The spray tank of a crop drone drains through a threaded spout on its flat underside, and 6,000 of these are needed a year. The tank is blow moulded HDPE, 3 mm thick, with a 34 mm hole. From the spout's mouth up to the tank's skin is 25 mm. A screw cap with a 38 mm thread of 5 mm pitch, 2 mm deep, closes it and reaches 19.4 mm up from the mouth; its 2 mm rubber ring, 27 to 35.4 mm across, seals on the mouth. A strainer 20 mm across reaches 16 mm up inside from the mouth. Pressure is only the head of liquid, about 0.02 bar, but the joint must never weep chemicals.

HDPE is hard to glue but welds well to itself, so the spout is HDPE too and goes on by hot plate. A flange 54 mm across and 3 mm thick at its root gives a weld ring 10 mm wide round the hole, and a 33.6 mm spigot centres it in the 34 mm opening. The thread stands on a 34 mm root and makes two and a half turns, 38 mm over its crests. Under it the wall is 3 mm, which leaves a 28 mm bore at the mouth, narrowing slightly inward, with more than 3 mm of room all round the strainer. The mouth is a flat land nearly 3 mm wide for the rubber ring. The flange's face lies 22 mm from the mouth, so the cap seats on its ring and not on the flange. The mould splits through the thread, so nothing has to unscrew, and one core draws the bore.

The model, in CadQuery:

```python
"""Outlet neck, drawn upside down: its mouth is z = 0, and the tank's skin lies below it at z = -25."""

import math
import cadquery as cq

FINE_DRAFT = 0.6
TANK_WALL = 3
NECK_WALL = 3
OUTLET_D = 38
OUTLET_H = 25
OUTLET_FLANGE_D = 54
NECK_PITCH, NECK_DEPTH, NECK_CREST, NECK_FLANK, NECK_HALF_TURNS = 5, 2, 1.7, 15, 5
CAP_THREAD_L = 16


def tan(angle):
    return math.tan(math.radians(angle))


def ridge(root, top, pitch, crest, flank, sweep_by=360):
    """A length of right-hand thread about z, starting on +x."""
    foot = crest / 2 + abs(top - root) * tan(flank)
    path = cq.Wire.makeHelix(pitch, pitch * sweep_by / 360, top)
    section = [(root, -foot), (top, -crest / 2), (top, crest / 2), (root, foot)]
    return cq.Workplane("XZ").polyline(section).close().sweep(path, isFrenet=True)


FIRST_RIDGE_Z = 0.5 - CAP_THREAD_L


def neck_opening(d):
    """The hole in the tank that takes a neck's spigot."""
    return d - 2 * NECK_DEPTH


def neck_bore(d, high):
    """A neck's inside from its mouth down; it narrows all the way to its foot, and one core draws it."""
    r, foot = d / 2 - NECK_DEPTH - NECK_WALL, high + TANK_WALL
    return [(r, 0), (r - foot * tan(FINE_DRAFT), -foot)]


d = OUTLET_D
high = OUTLET_H
flange = OUTLET_FLANGE_D

root, spigot, shelf = d / 2 - NECK_DEPTH, neck_opening(d) / 2 - 0.2, NECK_WALL - high
profile = [
    (root - 0.3, 0),
    (root, -0.3),
    (root, shelf),
    (flange / 2, shelf - 0.6),
    (flange / 2, -high),
    (spigot, -high),
    (spigot, 0.5 - high - TANK_WALL),
    (spigot - 0.5, -high - TANK_WALL),
    *reversed(neck_bore(d, high)),
]
part = cq.Workplane("XZ").polyline(profile).close().revolve(360, (0, 0, 0), (0, 1, 0))

half_turn = ridge(root - 0.5, d / 2, NECK_PITCH, NECK_CREST, NECK_FLANK, 180)
for k in range(NECK_HALF_TURNS):
    part = part.union(
        half_turn.rotate((0, 0, 0), (0, 0, 1), 180 * k).translate((0, 0, FIRST_RIDGE_Z + k * NECK_PITCH / 2))
    )

result = part
```
